- Inboard half of a folding drone arm's hinge. Datum: arm axis at the pivot's station; x outward, z up.
- The inner tube, 40 mm outside, ends at x = −10.5; its liner's flange ends at −9. The liner is tapped M3 at x = −61 and −28, on four sides.
- A vertical 5.94 mm pin stands at y = −31. The other half's knuckle, with bushes, is 40.8 mm high.
- The 40 mm outer tube swings in from the −y side and lies on the x axis when open.
- A lock sleeve screws over both halves: 6 mm pitch, 50 mm crest, x = 12 to 49, then a cone to x = 62.
- A clip's fork, 30 mm between its faces, turns on an M4 bolt at (2, 38).
- Motor leads pass through a 28 mm bore.
- Peak moment 66 N m, from lift at the outer arm's end. Wet, with farm chemicals.
- 12,000 a year.

Three jobs meet here: gripping one tube, hinging the other, and holding it straight in flight. One PA6-GF30 moulding does all three, with side cores for the socket and the trough.

The socket runs from x = −68 to −9 and is bored to 40.25 mm after moulding, leaving an even film for glue. Eight M3 screws back up the bond.

Past the pivot the part becomes a trough of 20.1 mm radius, open toward the pivot so the tube can swing in sideways. Its upper and lower walls take the flight moment, and its outside carries this half's share of thread and cone.

Two lugs, about 5.4 mm thick and 41.3 mm apart at the pin, hold it in holes reamed in line. Bevels on their inner edges lead the knuckle in. Pockets between ribs keep the thick regions cored. A 32 mm opening lets the leads through.

The part in CadQuery (millimetres):

```python
"""Fixed hinge."""

import math
import cadquery as cq

X, Y, Z = cq.Vector(1, 0, 0), cq.Vector(0, 1, 0), cq.Vector(0, 0, 1)
DRAFT, WALL = 0.6, 3
M3_CLEAR = 3.4
TUBE_D = 40  # the seat of standard 40 mm motor mounts
PIVOT_Y = -31
SOCKET_START, SOCKET_D, SOCKET_BORE, CABLE_WAY = -68, 46.5, 40.25, 32
INNER_END = -9
SHELL_START = -5
HINGE_SCREWS, HINGE_BOSS = (-61, -28), 24
LUG_IN = 20.5
LUG_OUT = 26
LUG_END = (10, -41)
PIN_D = 6
PITCH, CREST_R, THREAD_ROOT_R, THREAD_START, THREAD_END = 6, 25, 23, 12, 49
NOSE_START, NOSE_END, NOSE_R, NOSE_TIP_R = 52, 62, 22.9, 21.5
CLIP_AT = (2, 38)
CLIP_LUG = 15


def level(z):
    return cq.Workplane("XY", origin=(0, 0, z))


def rect(x0, y0, x1, y1):
    return [(x0, y0), (x1, y0), (x1, y1), (x0, y1)]


def inset(points, by):
    """An anticlockwise outline with each side moved inward."""
    corners, moved = [cq.Vector(*p) for p in points], []
    for a, b, c in zip([corners[-1], *corners], corners, [*corners[1:], corners[0]]):
        m, n = Z.cross(b - a).normalized(), Z.cross(c - b).normalized()
        moved.append((b + (m + n) * (by / (1 + m.dot(n)))).toTuple()[:2])
    return moved


def rounded(points, radius):
    return cq.Sketch().polygon([*points, points[0]]).vertices().fillet(radius)


def boss(at, way, d, length, draft=DRAFT):
    """A round boss, or one at each of a list of points, of diameter d at its foot; it narrows by the draft."""
    tip = d / 2 - length * math.tan(math.radians(draft))
    points = [cq.Vector(p) for p in (at if isinstance(at, list) else [at])]
    solids = [
        cq.Solid.makeCone(d / 2, tip, length, p, way) if draft else cq.Solid.makeCylinder(d / 2, length, p, way)
        for p in points
    ]
    return cq.Workplane(obj=cq.Compound.makeCompound(solids))


def pad(points, plane, height, draft=DRAFT):
    """An outline raised from the plane, or sunk into it; it narrows by the draft."""
    ease = abs(height) * math.tan(math.radians(draft))
    return (
        plane.polyline(points).close()
        .workplane(offset=height)
        .polyline(inset(points, ease)).close()
        .loft(ruled=True)
    )


def hole(at, way, d, depth, draft=0):
    return boss(at, way, d, depth, draft)


def lead_in(at, way, d):
    """A 30 degree chamfer at the mouth of a bore."""
    return hole(at, way, d + 1.1, 1.8, 30)


def cross_hole(at, way, d, span=60):
    return hole(cq.Vector(at) - way * (span / 2), way, d, span)


def thread_turn(r0, w0, r1, pitch=PITCH, angle=60):
    """One right-hand turn of a groove, w0 wide on its floor at radius r0, open at r1."""
    w1 = w0 + 2 * abs(r1 - r0) * math.tan(math.radians(angle / 2))
    return (
        cq.Workplane("XZ")
        .polyline([(r0, -w0 / 2), (r1, -w1 / 2), (r1, w1 / 2), (r0, w0 / 2)]).close()
        .sweep(cq.Wire.makeHelix(pitch, pitch, r0), isFrenet=True)
    )


def threaded_barrel():
    """The lock thread and tapered nose that the two halves of an open hinge make together."""
    groove = thread_turn(THREAD_ROOT_R, 2.2, CREST_R + 0.3)
    barrel = (
        cq.Workplane("XZ")
        .polyline([(0, SHELL_START - 1), (NOSE_R, SHELL_START - 1), (NOSE_R, THREAD_START - 1), (CREST_R, THREAD_START + 0.5), (CREST_R, THREAD_END - 2),
                   (NOSE_R, THREAD_END), (NOSE_R, NOSE_START), (NOSE_TIP_R, NOSE_END), (0, NOSE_END)])
        .close()
        .revolve(360, (0, 0, 0), (0, 1, 0))
    )
    for z in range(THREAD_START - PITCH, THREAD_END + 3, PITCH):
        barrel = barrel.cut(groove.translate((0, 0, z)))
    return cq.Workplane(obj=barrel.val().moved(cq.Location(cq.Plane.named("YZ"))))


def trough(wall=0):
    """The room that the outer tube and the knuckle swing into, or that room with a wall round it."""
    r, lean = TUBE_D / 2 + 0.1 + wall, math.tan(math.radians(1))
    back = [(SHELL_START + x - wall, y) for x, y in ((0.2, 26), (-0.4, -14), (-4, -24), (-8, -50))]
    side = level(-30).polyline([*back, (75, -50), (75, 26)]).close().extrude(60)
    return (
        cq.Workplane("YZ", origin=(-20, 0, 0))
        .moveTo(0, -r)
        .threePointArc((r, 0), (0, r))
        .lineTo(-55, r + 55 * lean)
        .lineTo(-55, -r - 55 * lean)
        .close()
        .extrude(100)
        .intersect(side)
    )


def fork_lead_in():
    """Bevels on the inner edges of the pivot lugs, which lead the knuckle in"""
    (x, y), low, high = LUG_END, LUG_IN - 0.6, LUG_IN + 1.4
    ends = (
        cq.Workplane("YZ", origin=(-10, 0, 0))
        .polyline([(y + 3, -low), (y + 3, low), (y - 0.5, high), (y - 40, high + 1), (y - 40, -high - 1), (y - 0.5, -high)])
        .close()
        .extrude(x + 12)
    )
    near, far = [[(x - 3, -low - e), (x + 0.5, -high - e), (x + 0.5, high + e), (x - 3, low + e)] for e in (0, 0.4)]
    front = (
        cq.Workplane("XZ", origin=(0, -24, 0))
        .polyline(near).close()
        .workplane(offset=2 - y - 24)
        .polyline(far).close()
        .loft()
    )
    return ends.union(front)


def lug_coring():
    """Pockets between the ribs that fan out from the pivot and cross the lug."""
    fan = [[(r * math.cos(math.radians(a + d)), PIVOT_Y + r * math.sin(math.radians(a + d))) for r, d in ((8, -8), (far, -12), (far, 12), (8, 8))]
           for a, far in ((75, 16), (108, 17), (141, 18), (174, 14.5), (204, 13.5))]
    pockets = cq.Workplane()
    for up in (1, -1):
        for points in (rect(-5, -11, -0.5, 13), rect(2.5, -11, 7, 13), rect(-5.5, 15, 7.5, 21), rect(-5.5, 23.2, 7.5, 27.6),
                       [(-16, -11.5), (-7, -11.5), (-7, -2), (-16, -8.8)]):
            pockets = pockets.union(pad(points, level(up * LUG_OUT), -24.5 * up))
        pockets = pockets.union(pad(rect(CLIP_AT[0] - 2.8, 30.4, CLIP_AT[0] + 2.8, 33.6), level(up * CLIP_LUG), -13.5 * up))
    pockets = pockets.cut(trough(WALL)).cut(hole((-20, 0, 0), X, SOCKET_D - 0.5, 14))
    for up in (1, -1):
        for points in fan:
            pockets = pockets.union(pad(points, level(up * LUG_OUT), -2.6 * up, 2))
    return pockets


def back_coring():
    """Pockets between the level ribs on the lug's back."""
    pockets = cq.Workplane()
    for z in range(-18, 19, 9):
        pockets = pockets.union(pad(rect(-37, z - 3.4, -10, z + 3.4), cq.Workplane("YZ", origin=(-20, 0, 0)), 13, 1))
    return pockets.cut(trough(2.6)).cut(hole((-20, 0, 0), X, SOCKET_D + 3.4, 14, -1))


def fixed_hinge_moulding():
    lug = [(10, 30), (-8, 30), (-9, 0), (-19, -8), (-17, LUG_END[1]), LUG_END]
    clip = rect(CLIP_AT[0] - 5.5, 22, CLIP_AT[0] + 5.5, CLIP_AT[1] + 5.5)
    r = SOCKET_D / 2
    socket = (
        cq.Workplane("YX")
        .polyline([(0, SOCKET_START), (r + 0.7, SOCKET_START), (r + 0.7, SOCKET_START + 2), (r, SOCKET_START + 2.7), (r, -17), (r + 1.7, -7), (0, -7)])
        .close()
        .revolve(360, (0, 0, 0), (0, 1, 0))
    )
    hinge = (
        threaded_barrel()
        .intersect(cq.Workplane(origin=(0, -5, -30)).box(70, 35, 60, centered=False))
        .union(socket)
        .intersect(level(0).polyline(rect(SOCKET_START, -60, NOSE_END, 60)).close().extrude(30, both=True, taper=DRAFT))
        .union(level(0).placeSketch(rounded(lug, 4)).extrude(LUG_OUT, both=True, taper=DRAFT))
        .union(level(0).placeSketch(rounded(clip, 5)).extrude(CLIP_LUG, both=True, taper=DRAFT))
    )
    for way in (Y, -Y, Z, -Z):
        hinge = hinge.union(boss([X * x + way * 21 for x in HINGE_SCREWS], way, 9, HINGE_BOSS - 21, 8))
    for way in (Z, -Z):
        hinge = hinge.union(boss(X * (sum(HINGE_SCREWS) / 2) + way * 21, way, 16, 3.3, 8))
    for pockets in (trough(), lug_coring(), back_coring(), fork_lead_in()):
        hinge = hinge.cut(pockets)
    hinge = (
        hinge
        .cut(hole((SOCKET_START - 1, 0, 0), X, SOCKET_BORE - 0.2, INNER_END - SOCKET_START + 1, 0.55))
        .cut(lead_in((SOCKET_START, 0, 0), X, SOCKET_BORE))
        .cut(hole((INNER_END, 0, 0), X, CABLE_WAY, 5, 1))
        .cut(cross_hole((0, PIVOT_Y, 0), Z, PIN_D - 0.5))
    )
    for way in (Z, -Z):
        hinge = hinge.cut(hole(CLIP_AT, way, 4.2, LUG_OUT, -DRAFT))
    return hinge


hinge = fixed_hinge_moulding().cut(hole((INNER_END, 0, 0), -X, SOCKET_BORE, 70))
for way in (Y, Z):
    hinge = hinge.cut(hole([X * x - way * HINGE_BOSS for x in HINGE_SCREWS], way, M3_CLEAR, 2 * HINGE_BOSS))
hinge = hinge.cut(cross_hole((0, PIVOT_Y, 0), Z, PIN_D))

result = hinge
```
